Please design the shell (back, sides and side frames) of an indoor wall cabinet weighing up to 4 kg, 3,000 a year. Datum: middle of the back, at the wall; x right, y up, z outwards.

- Wall: 4 mm screws with 8 mm heads, reachable with the mounting plate in place. The plate covers x ±87, y -106.5 to 108.5.
- Plate: four M4 weld nuts with 6 mm pilots at x ±80, y -94 and 96.
- Earth: M5 clinch stud at (-51, -59).
- Separate roof and floor close the ends at y ±150, each bringing a front frame strip 200.6 wide and 17 deep.
- Door: 230 × 300, resting at z 73 round a 196 × 266 opening, over a lip reaching z 83.
- Two hinges, 26 long, at y ±87: pin at x -115.25, z 71.7, knuckle 5 across. The leaf lies on the frame, reaching x -102.75, with M3 screws at x -107.25, 7.5 either side of centre.
- The lock's cam pulls on the right frame at z 72.

The shell has to hang, carry the door and hold the plate, all at light load, so 1 mm DC01 steel is enough. It is laser cut flat and folded into one section with six bends: lip to frame, frame to side, side to back, and the same again.

The wall screws go into keyholes at x ±85, y -124 and 121, about 8 mm clear of the plate. The 9 mm eyes pass the heads, and 4.5 mm slots rise 7 mm from them.

The 17 mm frame has room for the hinge leaf beside the lip. Notches 30 long, 2.8 in from the side and 4.5 deep let the knuckles sink into the corner with at least 0.5 mm of clearance. Holes of 4.2 mm take M3 clinch nuts, because 1 mm sheet holds too little thread.

At both ends the frame and lip are cut back to x ±100.5, leaving 0.2 mm a side for the roof's and floor's own strips before welding.

CAD program (CadQuery, mm):

```python
"""Body."""

import cadquery as cq

T, BEND_R, SEAM, RELIEF = 1, 1, 0.2, 2.5
M4_HOLE = 4.5
W, H, DEPTH, FRAME, LIP = 230, 300, 73, 17, 10
KEYHOLES = [(x, y) for x in (-85, 85) for y in (-124, 121)]  # for 4 mm wall screws
KEYHOLE_D, KEYHOLE_RISE = 9, 7
HINGE_YS = (-87, 87)
PIN_D = 2.5
PIN_OUT = PIN_D / 2 - T  # the open door meets the body with its outer edge, well away from the pins
PIN_X = -W / 2 - PIN_OUT
LEAF_HOLE_X, LEAF_HOLE_PITCH = 8, 15
HINGE_SCREWS = [(PIN_X + LEAF_HOLE_X, y + s * LEAF_HOLE_PITCH / 2) for y in HINGE_YS for s in (-1, 1)]
HINGE_NOTCH, NOTCH_IN, NOTCH_DEEP, CLINCH_HOLE = 30, 2.8, 4.5, 4.2  # clinch nuts
PLATE = (174, 215)
PLATE_Y = 1
PILOT_D = 6
SCREW_XS, SCREW_INSET = (-80, 80), 12.5
LOWER_SCREWS = [(x, PLATE_Y - PLATE[1] / 2 + SCREW_INSET) for x in SCREW_XS]
UPPER_SCREWS = [(x, PLATE_Y + PLATE[1] / 2 - SCREW_INSET) for x in SCREW_XS]
RAIL_Y = -59
STUD = (-51, RAIL_Y)
STUD_D = 5


def at(corners):
    """Test for edges that run through the given (x, z) corners, on either side."""
    def test(edge):
        c = edge.Center()
        return any(abs(abs(c.x) - x) < 0.01 and abs(c.z - z) < 0.01 for x, z in corners)
    return test


side, lip = W / 2, W / 2 - FRAME
outer = [(side, 0), (side, DEPTH), (lip + T, DEPTH), (lip + T, DEPTH + LIP)]
inner = [(lip, DEPTH + LIP), (lip, DEPTH - T), (side - T, DEPTH - T), (side - T, T)]
half = outer + inner
body = (
    cq.Workplane("XZ")
    .polyline(half + [(-x, z) for x, z in reversed(half)])
    .close()
    .extrude(H / 2, both=True)
)
body = body.edges("|Y").filter(at([outer[2], inner[2], inner[3]])).fillet(BEND_R)
body = body.edges("|Y").filter(at([outer[0], outer[1], inner[1]])).fillet(BEND_R + T)

# the lips end at the opening
body = body.cut(
    cq.Workplane("XY", origin=(0, 0, DEPTH - T))
    .pushPoints([(0, -H / 2), (0, H / 2)])
    .box(W - 2 * (FRAME - RELIEF), 2 * FRAME, 2 * LIP, centered=(True, True, False))
)

keyholes = (
    cq.Workplane("XY")
    .pushPoints(KEYHOLES)
    .circle(KEYHOLE_D / 2)
    .extrude(T)
    .pushPoints([(x, y + KEYHOLE_RISE / 2) for x, y in KEYHOLES])
    .slot2D(KEYHOLE_RISE + M4_HOLE, M4_HOLE, 90)
    .extrude(T)
)
pilots = (
    cq.Workplane("XY")
    .pushPoints(LOWER_SCREWS + UPPER_SCREWS)
    .circle((PILOT_D + SEAM) / 2)
    .extrude(T)
)
stud = cq.Workplane("XY").pushPoints([STUD]).circle(STUD_D / 2).extrude(T)
body = body.cut(keyholes).cut(pilots).cut(stud)

notches = (
    cq.Workplane("XY", origin=(0, 0, DEPTH))
    .pushPoints([(-W / 2, y) for y in HINGE_YS])
    .box(2 * NOTCH_IN, HINGE_NOTCH, 2 * NOTCH_DEEP)
)
clinch_holes = (
    cq.Workplane("XY", origin=(0, 0, DEPTH))
    .pushPoints(HINGE_SCREWS)
    .circle(CLINCH_HOLE / 2)
    .extrude(-T)
)
body = body.cut(notches).cut(clinch_holes)

result = body
```
